Middle housing of a micro servo, 200,000 a year. It locates motor, angle sensor and gear pin. Datum: middle of the servo's base, z up; mm.
- Cover below z 5.6, top case above z 15.7 (inside 21.6 x 10.4); frame opening 23.6 x 12.5. Screws of 1.0 pass at x ±10.45, y ±4.9.
- Motor at x 6.33: can 10 across, flats 8 apart facing x, 12 long, front face at z 14.75, boss 3.4 x 0.6.
- Sensor at x -5.6: 8.4 square with the two corners toward -x rounded to 2.8, 3.4 high, top face at z 13.75, neck 3.0, hooks at y ±4.2 catching at z 15.05. Its 4 mm thrust clip bears down at z 14.95.
- Pin 1.2 at x 0.58, foot at z 12.85. Its first gear, 10.02 across, starts at z 15.7.
- Board top at z 2.75. Three 1.15 wires leave at -x, in grooves with floors at z 0.9, and must resist a tug.
- Gear forces reach 52 N. Greasy, indoors.

Three axes have to keep their spacing, so one moulding holds them all. It is PA6-GF30, with walls of about 0.9 mm and 0.5 degrees of draft.

The motor's boss presses into a 3.36 mm hole, which sets the first mesh. Four crush ribs, each squeezed by 0.02 mm against the flats, stop the can from turning. The deck is 0.8 mm thick over the motor and 1.2 mm over the sensor, where it steps down to form the clip's seat. Slots let the sensor's hooks through. The pin gets a blind hole 2.85 mm deep, and a small pad round it carries the first gear clear of the deck.

A lip round the deck pilots the top case and opens where the first wheel passes. At the lead's end a round-nosed tongue reaches down to z 1.85, so each wire is squeezed to 0.95 mm. Two stays behind it back the tongue and set the board's level.

CAD program (build123d, mm):

```python
"""Middle case."""

import math
from collections import namedtuple
from build123d import *

CASE_L, CASE_W, CORNER_R = 23.2, 12.1, 0.4
TOP_W = 12.0
DRAFT, LIP_DRAFT = 0.5, 3
LOW_SEAM, TOP_SEAM, SEAM_BREAK = 5.6, 15.7, 0.06
SCAR_X, SCAR_Z, SCAR_D, SCAR_DEPTH = 10.8, 9.8, 1.3, 0.05
SCREW_X, SCREW_Y = 10.45, 4.9
OUT_X, CENTRES, MOTOR_CENTRES = -5.6, 6.18, 5.75
PIN_X = OUT_X + CENTRES
MOTOR_X = PIN_X + MOTOR_CENTRES
TOP_WALL, WALL, FLOOR_T = 0.8, 0.9, 0.8
POST_R = 1.25
LONG_POST_R = 1.5
SCREW_CLEAR_D = 1.15
SCREW_MOUTH_D = 1.3
LIP_T, LIP_H, LIP_L, CASE_PLAY = 0.4, 0.5, 17.0, 0.05
RIB_T, RIB_Z, WELL_RIB_PITCH = 0.95, 9.0, 3.0
STAY_T = 0.8
STAY_PITCH = 2.6
STAY_L = 0.8
LEAD_IN, INSIDE_R = 0.15, 0.25
WIRE_D = 1.15
SLOT_W = 3.7
SLOT_H = 0.95
NOSE_R = 0.3
WIRE_Z = FLOOR_T + WIRE_D / 2
SILL_Z = WIRE_Z - SLOT_H / 2
BOARD_T, MOTOR_L, DECK_T, PAD_D, PAD_H = 0.8, 12, 0.8, 2.4, 0.15
STEP_X, STEP_H, SEAT_T = -1.2, 0.6, 1.2
BOARD_Z = FLOOR_T + WIRE_D
MOTOR_Z = BOARD_Z + BOARD_T + MOTOR_L
DECK_Z = MOTOR_Z + DECK_T
SEAT_Z = DECK_Z - STEP_H
POT_Z = SEAT_Z - SEAT_T
Teeth = namedtuple("Teeth", "module count shift addendum dedendum")
FIRST_WHEEL = Teeth(0.15, 65, -0.4, 1.3, 0.95)
END_PLAY = 0.15
TIP_GAP = 0.22
GEAR_1_Z = DECK_Z + PAD_H
PIN_D = 1.2
PIN_Z = 12.85
PIN_BOSS_D = 2.9
NECK_PRESS = 0.03
BOSS_PRESS = 0.04
PIN_PRESS = 0.012
CRUSH, CRUSH_RIB_D = 0.02, 0.6
MOTOR_D = 10
MOTOR_FLATS = 8
MOTOR_BOSS_D = 3.4
MOTOR_PLAY = 0.2
MOTOR_RIB_PITCH = 4.0
POT_W = 8.4
POT_H = 3.4
POT_NECK_D = 3.0
HOOK_W = 1.6
HOOK_T = 0.4
HOOK_PLAY = 0.1
BARB = 0.4
SCREWS = [(i * SCREW_X, j * SCREW_Y) for i in (-1, 1) for j in (-1, 1)]
UP = (Align.CENTER, Align.CENTER, Align.MIN)
DOWN = (Align.CENTER, Align.CENTER, Align.MAX)


def level(z):
    return Plane.XY.offset(z)


def tip_radius(t):
    return t.module * (t.count / 2 + t.shift + t.addendum)


def drafted(outline, start, end, angle=DRAFT, end_r=0.0):
    """A prism from height start to height end that narrows by the mould's draft; end_r rounds its far edges."""
    with BuildPart() as prism:
        extrude(level(start) * outline, amount=abs(end - start), dir=(0, 0, end - start))
        sides = [face for face in prism.faces() if abs(face.normal_at().Z) < 0.5]
        draft(sides, level(start), math.copysign(angle, end - start))
        if end_r:
            fillet(prism.edges().group_by(Axis.Z)[-1 if end > start else 0], end_r)
    return prism.part


def corner_blocks(reach, radius):
    """Four blocks that come in from the corners to reach past each screw's axis."""
    out = 2.0
    with BuildSketch() as blocks:
        with GridLocations(2 * (SCREW_X + out), 2 * (SCREW_Y + out), 2, 2):
            RectangleRounded(2 * (reach + out), 2 * (reach + out), radius)
    return blocks.sketch


def room_outline(length, width, post=POST_R):
    """The room between the walls and the four screw posts."""
    with BuildSketch() as room:
        Rectangle(length, width)
        add(corner_blocks(post, post), mode=Mode.SUBTRACT)
    return room.sketch


def motor_outline(grow=0.0):
    with BuildSketch() as can:
        Circle((MOTOR_D + grow) / 2)
        Rectangle(MOTOR_FLATS + grow, 2 * MOTOR_D, mode=Mode.INTERSECT)
    return can.sketch


def side_y(z):
    """Half the width of the middle case at height z."""
    return CASE_W / 2 - (z - LOW_SEAM) * math.tan(math.radians(DRAFT))


def screw_ways():
    """The four holes through the middle case, which narrow toward the top case's pilots."""
    with BuildPart() as holes:
        with Locations(level(LOW_SEAM)), Locations(*SCREWS):
            Cone(SCREW_MOUTH_D / 2, SCREW_CLEAR_D / 2, TOP_SEAM - LOW_SEAM, align=UP)
    return holes.part


def hook_slots():
    """The two slots of the deck through which the sensor's hooks come up and spring back."""
    inner = POT_W / 2 - HOOK_T - HOOK_PLAY / 2
    width = HOOK_T + BARB + HOOK_PLAY
    with BuildPart() as slots:
        with BuildSketch(level(POT_Z)), Locations((OUT_X, 0)), GridLocations(0, 2 * inner + width, 1, 2):
            Rectangle(HOOK_W + 2 * HOOK_PLAY, width)
        extrude(amount=SEAT_T, taper=DRAFT)
    return slots.part


pocket_play = CASE_W - 2 * WALL - MOTOR_D
bulkhead_x = MOTOR_X - (MOTOR_FLATS + MOTOR_PLAY) / 2 - RIB_T / 2
lip_z, inner_end = TOP_SEAM + LIP_H, WALL - CASE_L / 2
with BuildSketch() as well:
    add(room_outline(CASE_L - 2 * (TOP_WALL + CASE_PLAY + LIP_T), TOP_W - 2 * (TOP_WALL + CASE_PLAY + LIP_T), POST_R + CASE_PLAY + LIP_T))
with BuildSketch() as seat:
    add(well.sketch)
    split(bisect_by=Plane.YZ.offset(STEP_X), keep=Keep.BOTTOM)
with BuildPart() as room:
    with BuildSketch(mode=Mode.PRIVATE) as plan:
        Rectangle(CASE_L - 2 * WALL, CASE_W - 2 * WALL)
        with Locations((MOTOR_X, 0)):
            Rectangle(CASE_L, CASE_L, align=(Align.MIN, Align.CENTER), mode=Mode.SUBTRACT)
            add(motor_outline(pocket_play))
    add(drafted(plan.sketch, LOW_SEAM, MOTOR_Z, end_r=INSIDE_R))
    with Locations((bulkhead_x, 0, POT_Z)):
        Box(CASE_L, CASE_W, MOTOR_Z, align=(Align.MAX, Align.CENTER, Align.MIN), mode=Mode.SUBTRACT)
with BuildPart() as case:
    with BuildSketch(level(LOW_SEAM)):
        RectangleRounded(CASE_L, CASE_W, CORNER_R)
    extrude(amount=TOP_SEAM - LOW_SEAM, taper=DRAFT)
    chamfer(case.edges().group_by(Axis.Z)[0], SEAM_BREAK)
    with Locations(Plane.XZ.offset(side_y(SCAR_Z) - SCAR_DEPTH) * Pos(SCAR_X, SCAR_Z)):
        Cone(SCAR_D / 2 - 2 * SCAR_DEPTH, SCAR_D / 2 + 2 * SCAR_DEPTH, 2 * SCAR_DEPTH, align=UP, mode=Mode.SUBTRACT)
    # The lip round the deck is the pilot of the top case, and opens where the first wheel comes near
    lip = room_outline(CASE_L - 2 * (TOP_WALL + CASE_PLAY), TOP_W - 2 * (TOP_WALL + CASE_PLAY), POST_R + CASE_PLAY)
    add(drafted(lip, TOP_SEAM, lip_z, LIP_DRAFT))
    add(drafted(well.sketch, lip_z, DECK_Z), mode=Mode.SUBTRACT)
    add(drafted(seat.sketch, lip_z, SEAT_Z), mode=Mode.SUBTRACT)
    with Locations((PIN_X, 0, DECK_Z)):
        Cylinder(tip_radius(FIRST_WHEEL) + TIP_GAP, lip_z - DECK_Z, align=UP, mode=Mode.SUBTRACT)
        Cylinder(PAD_D / 2, PAD_H, align=UP)
    # Room for the sensor, and the flat-sided pocket of the motor
    add(room.part, mode=Mode.SUBTRACT)
    # Screw posts at the sensor's end; at the other end the pocket leaves them standing
    with BuildSketch(level(LOW_SEAM)):
        add(corner_blocks(LONG_POST_R, LONG_POST_R))
        Rectangle((CASE_L - WALL) / 2, CASE_W - WALL, align=(Align.MAX, Align.CENTER), mode=Mode.INTERSECT)
    extrude(amount=POT_Z - LOW_SEAM, taper=-DRAFT)
    # Bulkhead beside the motor, with the boss of the gear pin
    with BuildSketch(level(MOTOR_Z)), Locations((bulkhead_x, 0)):
        Rectangle(RIB_T, CASE_W - WALL)
    extrude(amount=MOTOR_Z - RIB_Z, dir=(0, 0, -1), taper=DRAFT)
    with Locations((PIN_X, 0, POT_Z)):
        Cylinder(PIN_BOSS_D / 2, POT_Z - PIN_Z + RIB_T, align=DOWN)
    # Four crush ribs with pointed feet grip the motor's flats
    with Locations((MOTOR_X, 0, RIB_Z + RIB_T)), GridLocations(MOTOR_FLATS + CRUSH_RIB_D - 2 * CRUSH, MOTOR_RIB_PITCH, 2, 2):
        Cylinder(CRUSH_RIB_D / 2, MOTOR_Z - RIB_Z - RIB_T, align=UP)
        Cone(CRUSH, CRUSH_RIB_D / 2, RIB_T, align=DOWN)
    # Four ribs make the sensor's well and keep it from turning
    rib_w = (CASE_W - WALL - POT_W) / 2
    with Locations((OUT_X, 0, POT_Z)), GridLocations(WELL_RIB_PITCH, POT_W + rib_w, 2, 2):
        Box(RIB_T, rib_w, POT_H - RIB_T, align=DOWN)
    # Holes of the deck: sensor hooks, and the tight seats of sensor neck, motor boss and gear pin
    add(hook_slots(), mode=Mode.SUBTRACT)
    for x, z, d, press, t in ((OUT_X, POT_Z, POT_NECK_D, NECK_PRESS, SEAT_T), (MOTOR_X, MOTOR_Z, MOTOR_BOSS_D, BOSS_PRESS, DECK_T)):
        with Locations((x, 0, z)):
            Cylinder((d - press) / 2, t, align=UP, mode=Mode.SUBTRACT)
            Cone(d / 2 + LEAD_IN, d / 2 - LEAD_IN, 2 * LEAD_IN, align=UP, mode=Mode.SUBTRACT)
    with Locations((PIN_X, 0, GEAR_1_Z)):
        Cylinder((PIN_D - PIN_PRESS) / 2, GEAR_1_Z - PIN_Z, align=DOWN, mode=Mode.SUBTRACT)
        Cone(PIN_D / 2 - LEAD_IN, PIN_D / 2 + LEAD_IN, 2 * LEAD_IN, align=DOWN, mode=Mode.SUBTRACT)
    add(screw_ways(), mode=Mode.SUBTRACT)
    # Rebate for the cover's lips, and the round-nosed tongue that closes its notch down on the wires
    with BuildSketch(level(LOW_SEAM)):
        Rectangle(LIP_L + 2 * CASE_PLAY, CASE_W - 2 * (WALL - LIP_T - CASE_PLAY))
    extrude(amount=LIP_H + END_PLAY, taper=LIP_DRAFT, mode=Mode.SUBTRACT)
    with BuildSketch(level(LOW_SEAM)), Locations((-(CASE_L - WALL - SEAM_BREAK) / 2, 0)):
        Rectangle(WALL - SEAM_BREAK, SLOT_W - 2 * CASE_PLAY)
    extrude(amount=LOW_SEAM - SILL_Z - SLOT_H, dir=(0, 0, -1), taper=DRAFT)
    fillet(case.edges().group_by(Axis.Z)[0].filter_by(Axis.Y), NOSE_R)
    # Two stays on the end wall back the tongue and set the level of the board
    with BuildSketch(level(POT_Z)), Locations((inner_end + (STAY_L - WALL / 2) / 2, 0)), GridLocations(0, STAY_PITCH, 1, 2):
        Rectangle(STAY_L + WALL / 2, STAY_T)
    extrude(amount=POT_Z - BOARD_Z - BOARD_T + CRUSH, dir=(0, 0, -1), taper=DRAFT)

result = case.part
```
